Each front wheel of a 230 kg patrol vehicle turns with a steel upright. This arm lets a tie rod swing that upright. The origin is the upright's middle, x forward, y outward.

- Upright: a block 40 square in plan and 120 high, in weldable steel. Its back face is at x = −20.
- Tie rod: its ball centre is at x = −125, y = −49. It has a vertical M10 bolt, and the lower seat of its joint lies 15 below the ball's centre.
- Load: up to 1,300 N either way along the tie rod, which runs nearly along y.
- The other side of the vehicle needs the mirror image.
- Road spray and salt.
- Number needed: 120 a year, left and right together.

A flat arm can be turned over, so one drawing serves left and right. It is laser-cut from S355 plate 9.53 thick, welded to the upright's back face and powder-coated with it.

The load bends the arm in its own plane, where a plate is stiff. At the weld the lever is 105: 1,300 N × 105 mm = 137 N m. The edge there is 34 long. Because the arm runs at an angle, its true width is about 31, which gives roughly 90 MPa. The ball sits 20 above the plate's middle, and that adds about 35 MPa of twist. Both are low for S355.

The arm tapers only slightly, to 32 at its tip, which is rounded to 13. A hole of 10.3 takes the M10 bolt.

The part in FreeCAD (millimetres):

```python
"""Steering arm. From the upright's back face to the tie rod's ball, the upright's middle at X = Y = 0 and one face of the plate at Z = 0."""

import FreeCAD as App
import Part
from FreeCAD import Vector

PLATE = 9.53
KINGPIN_LEAN = 34
STEER_ARM = 125
ACKERMANN = 32
CLEVIS_HOLE = 10.3
STEER_INSET = KINGPIN_LEAN / 2 + ACKERMANN
UPRIGHT = 40

outline = Part.makePolygon([
    Vector(-UPRIGHT / 2, -18, 0),
    Vector(-UPRIGHT / 2, 16, 0),
    Vector(-STEER_ARM - 16, 10 - STEER_INSET, 0),
    Vector(-STEER_ARM - 16, -22 - STEER_INSET, 0),
    Vector(-UPRIGHT / 2, -18, 0),
])
part = Part.Face(outline).extrude(Vector(0, 0, PLATE))

end_corners = [
    e for e in part.Edges
    if abs(e.CenterOfMass.x + STEER_ARM + 16) < 0.01 and abs(e.CenterOfMass.z - PLATE / 2) < 0.01
]
part = part.makeFillet(13, end_corners)

part = part.cut(Part.makeCylinder(CLEVIS_HOLE / 2, PLATE + 2, Vector(-STEER_ARM, -STEER_INSET, -1)))

result = part
Part.show(result)
```
